Under the wafer of our spin coater, the exhaust draws from one spot in a central well. Design a baffle that makes the air leave evenly all round. It must also locate a loose centring gauge, a vee whose two flat inner faces touch the wafer's circle, of 150 mm radius, 30° to each side of the vee's middle.

Datum: a level seat, 96 mm across, round the spindle.
- A 70 mm spigot rises 5 mm from it, and inside that a neck, 35 mm across at its root, rises 12 mm.
- Three M4 threads lie below, on a 54 mm circle.
- The spinning chuck's 44 mm hub starts at 14 mm, and the wafer lies at 46 mm. Hands need 30 mm under its edge.
- The bowl's floor rises from 22 mm below the seat at 90 mm radius to 2 mm above it at 228 mm.

Suction from the spinning wafer lifts the baffle with up to 30 N. Resist and solvents wet it. 60 a year.

The baffle has to cover the well and push the air's way in out to a large, even circle. An HDPE disc of 190 mm radius does that. At its edge the bowl's floor is 4.6 mm below, so air and liquid both enter through a slot all round. HDPE stands the solvents, and the disc is turned from plate.

The rim is 4 mm thick. At 150 mm radius the top steps up by 4 mm, and the gauge stands against that step. From there the top rises gently to 11 mm, 3 mm under the hub, so liquid runs outward. Below the wafer's free edge at least 35 mm remain for fingers.

The bore fits the 70 mm spigot with 0.1 mm of radial play, and the gauge centres no better than that. Warmth adds to it: HDPE grows by about 0.18 mm per metre and kelvin, and the coater works in rooms of up to 30 °C, 10 K above the 20 °C at which the disc is measured. That moves the step by 0.27 mm and the wafer in the vee by 0.31 mm, which makes about 0.41 mm in all. The bore is stepped, so the disc fits only one way up. Three countersunk M4 screws hold it against the lift, and two notches in the rim give fingers a grip.

The model, in build123d:

```python
"""Air ring. It spreads the exhaust's draught evenly round the bowl, and covers the well. Three screws hold it against the spinning wafer's suction.

Its stepped bore fits one way only; the step on its top has the wafer's diameter, and locates the centring gauge."""

import math
from build123d import *

CX, CY = -10, -15  # axis of bowl, spindle and lid
AIR_RING_R, AIR_RING_HOLE, AIR_RING_TOP_Z, AIR_RING_RIM, AIR_RING_STEP, FINGER_R = 190, 38, 247, 4, 4, 12
COLLAR_D, COLLAR_SPIGOT, COLLAR_SEAT_Z, COLLAR_TOP_Z = 96, 70, 236, 241
WAFER_D = 300
END_BOLTS = 54
LEAD_IN = 0.5
CLEAR = {3: 3.4, 4: 4.5, 5: 5.5, 6: 6.6, 8: 9, 10: 11}
SUNK_HEAD = 2.24  # ISO 10642, times the thread
UP = (Align.CENTER, Align.CENTER, Align.MIN)


def polar(radius, angle):
    return radius * math.cos(math.radians(angle)), radius * math.sin(math.radians(angle))


def on_axis(z):
    return Pos(CX, CY, z)


def round_axis(radius, angle, z):
    return on_axis(z) * Pos(*polar(radius, angle))


AIR_RING_SCREWS = [round_axis(END_BOLTS / 2, turn, AIR_RING_TOP_Z) for turn in (90, 210, 330)]


def outline(points, plane=Plane.XY):
    """A closed outline through the points; a third number rounds that corner."""
    with BuildSketch(plane) as sketch:
        Polygon(*[point[:2] for point in points], align=None)
        for x, y, radius in [point for point in points if len(point) == 3]:
            fillet(sketch.vertices().sort_by_distance((x, y, 0))[0], radius)
    return sketch.sketch


def section(points, base=0):
    """Half the section of a round piece, as radius and height; the height `base` is the piece's origin."""
    return outline([(r, z - base, *corner) for r, z, *corner in points], Plane.XZ)


def cut_at(piece_at, places, profile, below=0):
    """Cuts a round hole of that half section under each place, out of the piece in hand, which stands at piece_at."""
    with BuildPart() as hole:
        revolve(section(profile), axis=Axis.Z)
    with Locations(*[piece_at.inverse() * place * Pos(0, 0, -below) for place in places]):
        add(hole.part, mode=Mode.SUBTRACT)


def countersunk(piece_at, places, d, depth):
    head, hole = SUNK_HEAD * d / 2, CLEAR[d] / 2
    cut_at(piece_at, places, [(0, 0), (head, 0), (hole, hole - head), (hole, -depth), (0, -depth)])


at, bore, hole, step, rim = on_axis(COLLAR_SEAT_Z), COLLAR_SPIGOT / 2 + 0.1, AIR_RING_HOLE / 2, WAFER_D / 2, COLLAR_SEAT_Z + AIR_RING_RIM
with BuildPart() as baffle:
    revolve(section([(hole, COLLAR_TOP_Z), (bore, COLLAR_TOP_Z), (bore, COLLAR_SEAT_Z + LEAD_IN), (bore + LEAD_IN, COLLAR_SEAT_Z), (AIR_RING_R, COLLAR_SEAT_Z), (AIR_RING_R, rim, 2),
                     (step, rim), (step, rim + AIR_RING_STEP), (COLLAR_D / 2, AIR_RING_TOP_Z), (hole, AIR_RING_TOP_Z)], COLLAR_SEAT_Z), axis=Axis.Z)
    with PolarLocations(AIR_RING_R, 2):  # for two fingers
        Cylinder(FINGER_R, AIR_RING_RIM, align=UP, mode=Mode.SUBTRACT)
    countersunk(at, AIR_RING_SCREWS, 4, AIR_RING_TOP_Z - COLLAR_TOP_Z)

result = baffle.part
```
